A wheel of a pipe crawler is split so that a solid, foam-filled tyre can be fitted without levers. This part is the half next to the hull.

- Datum: the wheel's middle plane, outward positive.
- Tyre: bore 91.5 mm, to be stretched onto a 94 mm seat; beads 20 mm to each side, to be squeezed by 1 mm.
- Outer half: meets this part on the datum, centres on a 30 mm bore 8 deep, and has four M5 screws on a 30 mm radius.
- Axle: 14 mm, from -13 to 8, with a 5 mm key.
- A housing boss of 38 mm diameter ends at -14.5; the gearcase wall behind it lies at -41.
- Torque 16 N m at the peak, both ways.
- The tyres slip before the motors stall, so weight is wanted here: at least 0.7 kg.
- Wet, gritty sewage. 160 a year.

Weight is an asset here, which turns the usual choice round. In aluminium this shape would weigh 0.3 kg; in stainless 303 it weighs 0.9 kg. The steel also gives M5 threads that survive many tyre changes, and needs no coating against sewage.

It is turned from a sawn disc, then tapped and broached. The web is 13 mm thick, enough for the full M5 thread. With the pilot it gives 20.5 mm of bore on the axle. Behind the web an 84 mm dish clears the housing's boss by 23 mm all round, and the web itself stays 1.5 mm off the boss's end.

The bead seat is 94 mm and ends 19 mm from the middle at a 3 mm lip of 112 mm diameter, so pulling the halves together squeezes the bead by 1 mm. A pilot of 29.96 mm centres the outer half. It is 7.5 long in an 8 mm bore, so the faces meet first.

The model, in CadQuery:

```python
"""Inner rim."""

import cadquery as cq

KEYWAY = {4: (2.5, 1.8), 5: (3, 2.3), 6: (3.5, 2.8)}  # DIN 6885: depth in shaft, in hub
LEAD_IN = 0.5
PLAY = 0.04
BEAD_D, BEAD_W, RIM_D, RIM_LIP, RIM_DISH = 94, 38, 112, 3, 84  # 200 x 50 trolley tyre
RIM_WEB = 13
RIM_PILOT_D = 30
RIM_PILOT_L = 8
RIM_BOLTS = (30, 45, 360, 4)  # radius, start angle, sweep, count
TRACK = 198
WHEEL_SEAT_D = 14
WHEEL_KEY = (5, 20, TRACK / 2 - 3)

edge = BEAD_W / 2 + RIM_LIP
seat_r = WHEEL_SEAT_D / 2
dish_r = RIM_DISH / 2
rim_r = RIM_D / 2
bead_r = BEAD_D / 2
pilot_r = (RIM_PILOT_D - PLAY) / 2
pilot_top = RIM_PILOT_L - 0.5

# Half section in (radius, z), chamfers included
profile = [
    (seat_r, -RIM_WEB + LEAD_IN),
    (seat_r + LEAD_IN, -RIM_WEB),
    (dish_r, -RIM_WEB),
    (dish_r, -edge + 1),
    (dish_r + 1, -edge),
    (rim_r - 1, -edge),
    (rim_r, -edge + 1),
    (rim_r, -BEAD_W / 2 - LEAD_IN),
    (rim_r - LEAD_IN, -BEAD_W / 2),
    (bead_r, -BEAD_W / 2),
    (bead_r, -1),
    (bead_r - 1, 0),
    (pilot_r, 0),
    (pilot_r, pilot_top - LEAD_IN),
    (pilot_r - LEAD_IN, pilot_top),
    (seat_r + LEAD_IN, pilot_top),
    (seat_r, pilot_top - LEAD_IN),
]
rim = cq.Workplane("XZ").polyline(profile).close().revolve(360, (0, 0), (0, 1))

bolt_holes = cq.Workplane("XY").polarArray(*RIM_BOLTS).circle(5 / 2).extrude(-RIM_WEB)
rim = rim.cut(bolt_holes)

keyway = (
    cq.Workplane("XY", origin=(0, 0, -RIM_WEB))
    .box(seat_r + KEYWAY[WHEEL_KEY[0]][1], WHEEL_KEY[0], RIM_WEB + RIM_PILOT_L, centered=(False, True, False))
)
rim = rim.cut(keyway)

result = rim
```
